Background: a warm plate in the lid of a tube heater lies on the tube caps so that no vapour condenses under them. Zero is the centre of the plate's position.

- Caps: fifteen, 13 mm wide, in three rows of five. Pitch is 13.5 mm across and 16.5 mm front to back; the middle one is 2 mm in front of zero.
- Heater: a 12 W foil, 58 × 47 mm, bonded on top.
- Two plastic carriers above have 1.8 mm pilot holes for 2.2 mm screws at (±33.5, ±20.5).
- Nothing may stand below the underside, where the caps bear.
- Room in the lid: 79 × 51 mm.
- Runs at up to 105 °C in damp air, and is wiped with ethanol.
- It should warm up within a few minutes.
- 4,000 needed yearly.

An even temperature over fifteen caps and a short warm-up both point to thin aluminium. The sheet is 76 × 49 × 1.5 mm and weighs 15 g, so 12 W lifts it by 80 K in about 90 seconds before losses. It covers the caps except for the last 0.5 mm of the front row.

The two front screws are only 6.8 mm from the nearest cap centres, so their heads lie partly over the caps. All four are countersunk from below to sit flush. A 4.4 mm sink over a 2.4 mm hole is 1 mm deep and leaves 0.5 mm of land. In 1 mm sheet nothing would be left.

The outline is laser-cut, with corners of 3 mm radius. Holes and sinks are made in a jig, and the plate is then tumbled and anodised against damp and ethanol.

The part in CadQuery (millimetres):

```python
"""Lid plate."""

import cadquery as cq

LID_PLATE = (76, 49, 1.5)
LID_PLATE_R = 3
CARRIER_X, SCREW_Y, SINK_D, CLEAR_LID = 33.5, 20.5, 4.4, 2.4  # for 2.2 mm screws
LID_SCREWS = [(x, y) for x in (-CARRIER_X, CARRIER_X) for y in (-SCREW_Y, SCREW_Y)]

plate = (
    cq.Workplane("XY")
    .box(*LID_PLATE, centered=(True, True, False))
    .edges("|Z")
    .fillet(LID_PLATE_R)
    .faces("<Z")
    .workplane(origin=(0, 0, 0))
    .pushPoints(LID_SCREWS)
    .cskHole(CLEAR_LID, SINK_D, 90)
)

result = plate
```
